Design a seat for the ends of the ankle springs in a walking exoskeleton. Each machine has four springs and each spring two ends, so 800 are needed a year. The springs are 24 mm outside and 13 mm inside, and press with up to 2.1 kN. At the lower end the seat rests on an aluminium floor, from which an 8 mm pin stands up 2 mm. At the upper end it bears on the tip of an M8 screw, with a flat of 5 mm at the smallest, and must tilt on it as the ankle moves 10 degrees either way. The springs stand in open wells where water can get in.

One seat can serve both ends if its back fits over the pin as well as the screw. A socket 9 mm across and 2.5 mm deep does that: it clears the 8 mm pin in width and height, and on the screw it leaves room to tilt.

The screw tip sets the material. 2.1 kN on a 5 mm flat is 107 MPa, and more on its edge when the seat tilts, repeated at every step with some rubbing, so I take tempered 42CrMo4 and blacken it. Blackening alone hardly keeps rust off in the wet wells, so the seats are also coated all over with water-resistant grease at assembly, and again at each service; it eases the rubbing on the screw too. On the floor the load spreads over the ring outside the socket, at 7 MPa, which the aluminium bears.

The flange is 22 mm across and 4 mm thick, just inside the spring's outline. A 12.2 mm pilot, 5 mm high with a chamfered end, centres the coil with 0.4 mm of play a side. All of it is round, so it is turned from bar, with the socket sunk from the back.

The part in CadQuery (millimetres):

```python
"""Spring seat."""

import cadquery as cq

SPRING_D = 24
SPRING_BORE = 13
SEAT_T = 4
SEAT_SOCKET = (9, 2.5)


def make_spring_seat():
    """Blackened, and coated all over with water-resistant grease at assembly and at each service."""
    pilot = SPRING_BORE - 0.8
    return (
        cq.Workplane("XY")
        .circle((SPRING_D - 2) / 2)
        .extrude(SEAT_T)
        .faces(">Z")
        .workplane()
        .circle(pilot / 2)
        .extrude(5)
        .faces(">Z")
        .edges()
        .chamfer(1)
        .faces("<Z")
        .workplane()
        .hole(*SEAT_SOCKET)
    )


result = make_spring_seat()
```
